Between the lid and the dust bin of a robot cleaner there is a gap of 2.2 mm to be sealed against about 500 Pa of suction. The places to seal lie on one level; x and y are in mm from the robot's centre, y forward. The bin's rim offers a ledge 1.4 wide, whose outer edge runs at x ±79.7 and from y −1 to −97.8. Ribs under the lid come out to x ±75.6. The filter's top covers x ±50, y −93 to −83, between guides that reach x ±52.6, and dusty air must not slip over it to the fan behind. A filling tower passes up through the lid, with no ledge round it for a seal to lie on: its outline wraps a 17 mm circle at (62, −16) and a 9 mm one at (62, −42). Owners open the lid every few days. 50,000 sets a year, quick to fit.

Three leaks have to be stopped: at the rim, over the filter and round the filling tower. All lie on one level, so one flat piece of foam can do it, cut on a simple die and placed in one go.

The foam is 3 mm thick and is squeezed by about a quarter in the 2.2 mm gap. That seals without the lid's catches having to fight it.

The band along the rim is 3.3 mm wide. It ends at x ±76.2, just clear of the lid's ribs. Behind, it joins a frame with a 4 mm bar over the filter's top and 5 mm bars over the guides, which shuts off the clean space in front of the fan.

The collar's opening is 0.9 mm smaller all round than the tower, so the foam hugs it. Nothing under the collar presses it to the lid, so the seal is glued to the lid's underside, collar included, and lifts off with the lid. By itself the collar would miss the rim band by 0.3 mm; a tab 14 mm wide joins them.

The part in build123d (millimetres):

```python
"""Lid seal. Round the bin's rim, over the filter and its guides, and round the tank's filler."""

import math
from build123d import *

THIN = 2.0
DRAFT = 1.0
BAY_UPPER_X = 81
BIN_Y = -99
SEAL_T = 3
FILL_AT = (62, -16)
FILL_D = 13
TETHER_L = 26
FILTER = (100, 10, 50)
FILTER_Y = -88


def polar(r, angle, about=(0, 0)):
    return about[0] + r * math.cos(math.radians(angle)), about[1] + r * math.sin(math.radians(angle))


TETHER_AT = (FILL_AT[0], FILL_AT[1] - TETHER_L)


def outline(points, radius=0):
    with BuildSketch() as sketch:
        turn = sum(a[0] * b[1] - a[1] * b[0] for a, b in zip(points, [*points[1:], points[0]]))
        Polygon(*(points if turn > 0 else points[::-1]), align=None)
        if radius:
            fillet(sketch.vertices(), radius)
    return sketch.sketch


def rect(x0, x1, y0, y1, radius=0):
    return outline([(x0, y0), (x1, y0), (x1, y1), (x0, y1)], radius)


def belt(circles, inset=0):
    """The outline of a belt laid anticlockwise round circles (centre, radius); a negative radius presses it in."""
    circles = [(c, r - inset) for c, r in circles]
    ways = [math.degrees(math.atan2(b[1] - a[1], b[0] - a[0]) - math.acos((p - q) / math.dist(a, b)))
            for (a, p), (b, q) in zip(circles, circles[1:] + circles[:1])]
    with BuildSketch() as sketch:
        with BuildLine():
            for k, (c, r) in enumerate(circles):
                sweep = (ways[k] - ways[k - 1]) % 360 - 360 * (r < 0)
                after, next_r = circles[(k + 1) % len(circles)]
                ThreePointArc(*(polar(r, ways[k - 1] + sweep * f, c) for f in (0, 0.5, 1)))
                Line(polar(r, ways[k], c), polar(next_r, ways[k], after))
        make_face()
    return sketch.sketch


def tapered(sketch, z0, z1, draft=DRAFT):
    """The solids that have the sketch's size at z0 and narrow toward z1; a negative draft widens them."""
    solids = []
    for face in [face for one in (sketch if isinstance(sketch, list) else [sketch]) for face in one.faces()]:
        solid = Solid.extrude(face.moved(Location((0, 0, z0))), (0, 0, z1 - z0))
        sides = [side for side in solid.faces() if abs(side.normal_at().Z) < 0.5]
        solids.append(solid.draft(sides, Plane((0, 0, z0), z_dir=(0, 0, z1 - z0)), draft) if draft else solid)
    return solids


def pad(sketch, z0, z1, draft=DRAFT):
    add(tapered(sketch, z0, z1, draft))


def pocket(sketch, z0, z1, draft=DRAFT):
    add(tapered(sketch, z0, z1, draft), mode=Mode.SUBTRACT)


def bin_outline(gap=0):
    """The bin at its rim."""
    x = BAY_UPPER_X - 0.1 - gap
    return rect(-x, x, BIN_Y + gap, 0.2 - gap, 3.2 - gap)


def filler_outline(gap=0):
    """The tower that leads through the bin and its lid to the tank; it carries the fill plug and the peg of its tether."""
    return belt([(TETHER_AT, 4.5 + gap), (FILL_AT, FILL_D / 2 + THIN + gap)])


half, (x, y) = FILTER[0] / 2, FILL_AT
with BuildPart() as seal:
    pad(bin_outline(1.4) - rect(4.8 - BAY_UPPER_X, BAY_UPPER_X - 4.8, BIN_Y + 4.7, -4.5, 1), 0, SEAL_T, 0)
    pad(rect(-half - 4, half + 4, BIN_Y + 3, FILTER_Y + 2, 1) - rect(1 - half, half - 1, BIN_Y + 4.7, FILTER_Y - 2, 1), 0, SEAL_T, 0)
    pad(filler_outline(2.7) + rect(x - 7, x + 7, y, -3), 0, SEAL_T, 0)
    pocket(filler_outline(-0.9), 0, SEAL_T, 0)

result = seal.part
```
